Design the guard that closes the middle of an air-operated pump between its two end covers, which stand 124 mm apart. Measured from the rod axis, the covers reach 97.5 mm to the right, 85 mm to the left and 85 mm up and down, with sloping corners rounded to 18 mm; the housing inside reaches 95, 83 and 85 mm (top), and a manifold crosses 88.6 mm above the axis, rounded down to 88.1 mm just before each cover. The housing's foot has flat sides 60 mm left and right of the axis, each with two M4 threads 76 mm below it and 39.5 mm either side of mid-length. An air inlet boss, about 26 mm high and 25 mm wide along the rod, stands out to 98 mm on the right, centred 25 mm below the axis and 49.5 mm from mid-length toward the near end. The guard goes on endways from the far end, before the covers. It carries no load, sees damp air and paint mist, and 1,000 are needed a year.

A guard with no load can be thin sheet, and stainless 304 stands the damp and the paint mist. I take 0.8 mm, laser cut, bent on a brake and brushed, so it needs no tool of its own.

The strip is 123.4 mm wide, which leaves 0.3 mm to each cover. Eight bends carry it from one foot flat over the top to the other. The six large ones have the covers' 18 mm outside radius, to match them. The top lies at 88 mm, 0.6 mm under the manifold and only 0.1 mm at the strip's two edges; a manifold that is cast full may touch it, and the thin sheet gives.

The inlet boss stands further out than the sheet, so a closed hole couldn't pass over it. The opening is therefore a notch, open at the near edge, and the guard slides on past the boss. The notch ends 2 mm beyond the boss's side.

Two tabs lie on the foot's flats, with four 4.5 mm holes for the M4 screws.

The model, in FreeCAD:

```python
"""Shroud."""

import math

import FreeCAD as App
import Part
from FreeCAD import Vector

M4_HOLE = 4.5
HALF_HEIGHT = 85
RIGHT, LEFT, RIGHT_CORNER, LEFT_CORNER, CORNER_R = 97.5, -85, 40, 27.5, 18
FOOT_X = 60
INLET_Y = -49.5
INLET_Z = -25
INLET_BOSS = 25
SHROUD_T, SHROUD_W, SHROUD_TOP, SHROUD_TAB, SHROUD_HEM, SHROUD_SCREW_Y, SHROUD_SCREW_Z, WINDOW_GAP = 0.8, 123.4, 88, -67, -84, 39.5, -76, 2
SHROUD_PATH = [(FOOT_X + SHROUD_T, SHROUD_HEM), (FOOT_X + SHROUD_T, SHROUD_TAB), (RIGHT, RIGHT_CORNER - HALF_HEIGHT), (RIGHT, HALF_HEIGHT - RIGHT_CORNER),
               (RIGHT - RIGHT_CORNER - SHROUD_TOP + HALF_HEIGHT, SHROUD_TOP), (LEFT + LEFT_CORNER + SHROUD_TOP - HALF_HEIGHT, SHROUD_TOP),
               (LEFT, HALF_HEIGHT - LEFT_CORNER), (LEFT, -53), (-FOOT_X - SHROUD_T, SHROUD_TAB), (-FOOT_X - SHROUD_T, SHROUD_HEM)]
SHROUD_RADII = [2, *[CORNER_R] * 6, 2]
SHROUD_SCREWS = [(j * SHROUD_SCREW_Y, SHROUD_SCREW_Z) for j in (-1, 1)]


def bent(path, radii, thickness, width):
    """A sheet bent along the path, which is its outer side; open at the bottom and both ends."""
    points = [Vector(x, -width / 2, z) for x, z in path]
    directions = [(q - p).normalize() for p, q in zip(points, points[1:])]
    inward = [d.cross(Vector(0, 1, 0)) for d in directions]
    edges, starts, ends = [], [], []
    for depth in (0, thickness):
        start = points[0] + inward[0] * depth
        starts.append(start)
        for i, radius in enumerate(radii):
            corner, before, after = points[i + 1], inward[i], inward[i + 1]
            setback = radius * math.tan(directions[i].getAngle(directions[i + 1]) / 2)
            # positive where the sheet bends inward, negative where it bends outward
            r = radius if before.dot(directions[i + 1]) > 0 else -radius
            center = corner - directions[i] * setback + before * r
            middle = (before + after).normalize()
            a, b, c = [center + n * (depth - r) for n in (before, middle, after)]
            edges.append(Part.LineSegment(start, a).toShape())
            edges.append(Part.Arc(a, b, c).toShape())
            start = c
        end = points[-1] + inward[-1] * depth
        edges.append(Part.LineSegment(start, end).toShape())
        ends.append(end)
    edges.append(Part.LineSegment(*starts).toShape())
    edges.append(Part.LineSegment(*ends).toShape())
    profile = Part.Face(Part.Wire(Part.sortEdges(edges)[0]))
    return profile.extrude(Vector(0, width, 0))


SHROUD_WINDOW = (INLET_Y + INLET_BOSS / 2 + WINDOW_GAP, INLET_Z - 14.5, INLET_Z + 16)  # its far edge, bottom and top

edge, low, high = SHROUD_WINDOW
window = Part.makeBox(RIGHT + SHROUD_T, 2 * INLET_BOSS, high - low, Vector(0, edge - 2 * INLET_BOSS, low))
window = window.makeFillet(2, [e for e in window.Edges if abs(e.tangentAt(e.FirstParameter).x) > 0.9])

screw_reach = FOOT_X + 2 * SHROUD_T
screw_holes = [
    Part.makeCylinder(M4_HOLE / 2, 2 * screw_reach, Vector(-screw_reach, y, z), Vector(1, 0, 0))
    for y, z in SHROUD_SCREWS
]

shroud = bent(SHROUD_PATH, SHROUD_RADII, SHROUD_T, SHROUD_W).cut(window)
for screw_hole in screw_holes:
    shroud = shroud.cut(screw_hole)

result = shroud
Part.show(result)
```
